An upright control card, 1.6 mm thick, stands on the main board of a power supply and gets all its signals and its 15 V through this connector, which also holds its lower edge. The main board, also 1.6 thick, has a row of 0.8 mm holes at 2 mm pitch, 19 places long with the 8th and 11th left out; the card has the same row 3.5 mm above the main board. The card's near face is 1.4 mm from the main board's row, and an insulating film stands 4.3 mm from that row, behind the card.

Both boards have matching rows at right angles, so a bought right-angle pin header joins them with solder alone; a plug and socket would add height and contacts for a card that is never changed.

The pins are brass, 0.5 mm thick, which leaves 0.3 mm in the holes for easy entry and solder. They pass 1.2 mm below the main board. At 3.5 mm up they turn and go through the card, ending 0.8 mm behind it, which is enough for a solder joint and still 0.5 mm short of the film.

The PBT body is 38 mm long, 2.6 wide and 2 high. It sits on the main board with one side against the card's face, so it squares the card while both rows are soldered. The two places without holes have no pins.

The part in FreeCAD (millimetres):

```python
"""Card header."""

import FreeCAD as App
import Part
from FreeCAD import Vector

BOARD_T = 1.6
PLUG_PITCH = 2
HEADER_Z, HEADER_REACH = 3.5, 3  # the bent pins pass the card this high, and the main board this far from the card's far face
LEAD_L = BOARD_T + 1.2


def block(xs, ys, zs):
    """A box between two values on each axis."""
    size = [abs(b - a) for a, b in (xs, ys, zs)]
    return Part.makeBox(*size, Vector(min(xs), min(ys), min(zs)))


d, leads = 0.5, {k + 1: (0, PLUG_PITCH * k) for k in range(19) if k not in (7, 10)}

header = block((BOARD_T - HEADER_REACH, 1.2), (-PLUG_PITCH / 2, leads[max(leads)][1] + PLUG_PITCH / 2), (0, 2))

uprights = [
    Part.makeCylinder(d / 2, LEAD_L + HEADER_Z, Vector(x, y, -LEAD_L))
    for x, y in leads.values()
]

# the lengths through the card are drawn 0.44 thick; the real pins are 0.5 throughout
pins = [
    Part.makeCylinder(d / 2 - 0.03, HEADER_REACH + 1.2, Vector(-HEADER_REACH - 0.8, y, HEADER_Z), Vector(1, 0, 0))
    for _, y in leads.values()
]

result = header.multiFuse(uprights + pins).removeSplitter()
Part.show(result)
```
